- Job: one half of a clamp that fixes either a cross brace or a lamp to the leg of a farm drone. Two identical halves close round the joint.
- Datum: the leg's axis. The leg is a 20.6 mm tube with a 4.5 mm hole through it at the joint, square to the plane between the halves.
- Brace: a 12.7 mm tube, up to 7° off square to the leg. Its end lies 19 mm from the datum, and its 4.5 mm cross hole 28 mm.
- Lamp: a tongue 16 mm wide and 12.7 mm thick, also with its hole at 28 mm.
- The brace pulls with up to 67 N; the lamp weighs 95 g and shakes.
- Spray, fertiliser, sun, hosing.
- 120,000 halves a year.

With 120,000 a year, the aim is one shape for every joint, so I mould it in glass-filled nylon and let two copies face each other. The parting faces stand back by 0.2 mm each, so the bolts squeeze the leg before the halves touch.

The branch lies in a flat-bottomed channel 6.15 mm deep, its floor 6.35 mm from the mid-plane, not in a round groove. The channel narrows from 38 mm near the leg to about 17 mm at the mouth, so it accepts the lamp's tongue as well as a brace that runs 7° off square.

Friction isn't trusted to hold position. A 4.4 mm peg drops into the leg's hole, and the front M4 bolt, 28 mm out, passes through the brace or tongue. The lamp's tilt needs the mouth as well: on its one bolt, with 0.5 mm of sideways play in the holes, the 16 mm tongue would swing 11° each way in a mouth 20 mm wide, and only friction would keep the beam where it was aimed. So the mouth closes to 16.4 mm at the channel's floor, and the outline draws in with it to keep the walls beside the channel at 3 mm. That leaves the lamp 3° each way, most of it from the play in the holes and still held by friction alone, and at the mid-plane, where the mouth is 16.9 mm wide, a brace 7° off square needs only 15.7 mm. The second bolt sits behind the leg at 14.6 mm, as close as 2 mm of wall allows. Material beside it is cored away, leaving a narrow pillar under the bolt's head.

The model, in OpenSCAD:

```openscad
// Leg clamp.

$fn = 96;

FINE_DRAFT = 0.6;
SHUT_OFF = 3;
CLEAR = 4.5;  // M4
SKID_D = 20.637;
BRACE_D = 12.7;
TEE_HALF = 22;
TEE_BOLTS = [28, -14.6];
TEE_HIGH = 9;
TEE_LUG = -19.5;
eps = 0.01;

module outline(points, r) {
    offset(r = r) offset(delta = -r) polygon(points);
}

// Extrudes a convex sketch from z0 to z1; with draft it narrows toward z1.
module pad(z0, z1, draft = 0) {
    high = abs(z1 - z0);
    translate([0, 0, z0])
        mirror([0, 0, z1 < z0 ? 1 : 0])
            hull() {
                linear_extrude(eps) children();
                translate([0, 0, high - eps])
                    linear_extrude(eps)
                        offset(delta = -high * tan(draft)) children();
            }
}

module along_x(d, long) {
    rotate([90, 0, 90]) cylinder(d = d, h = long, center = true);
}

module tee_outline() {
    outline([
        [7, TEE_LUG], [TEE_HALF, -12.6], [TEE_HALF, 13], [11.5, 40],
        [-11.5, 40], [-TEE_HALF, 13], [-TEE_HALF, -12.6], [-7, TEE_LUG]
    ], 3);
}

// Its mouth, 16.4 wide at the floor, limits the swing of the lamp's tongue.
module tee_channel() {
    pad(0, BRACE_D / 2, SHUT_OFF)
        outline([[-19, 12.6], [19, 12.6], [7.7, 42], [-7.7, 42]], 1);
}

// Half of a gusset clamp: x along the leg, y toward the brace or lamp that a pair of them grips.
module leg_clamp() {
    difference() {
        union() {
            difference() {
                intersection() {
                    union() {
                        translate([-30, -50, 0]) cube([60, 100, TEE_HIGH]);
                        along_x(SKID_D + 5.6, 60);
                    }
                    pad(0.2, 16, 2) tee_outline();
                }
                along_x(SKID_D, 60 + 2 * eps);
            }
            // locates the clamp on the leg
            pad(SKID_D / 2 + 0.5, SKID_D / 2 - 2, 2) circle(d = CLEAR - 0.1);
        }
        tee_channel();
        for (x = [0, -35])
            translate([x, 0, 0])
                pad(16, 3, 2)
                    outline([[5, -30], [30, -30], [30, -10.5], [5, -10.5]], 1);
        for (y = TEE_BOLTS)
            translate([0, y, 0])
                pad(TEE_HIGH + eps, 0, FINE_DRAFT) circle(d = CLEAR + 0.1);
    }
}

leg_clamp();
```
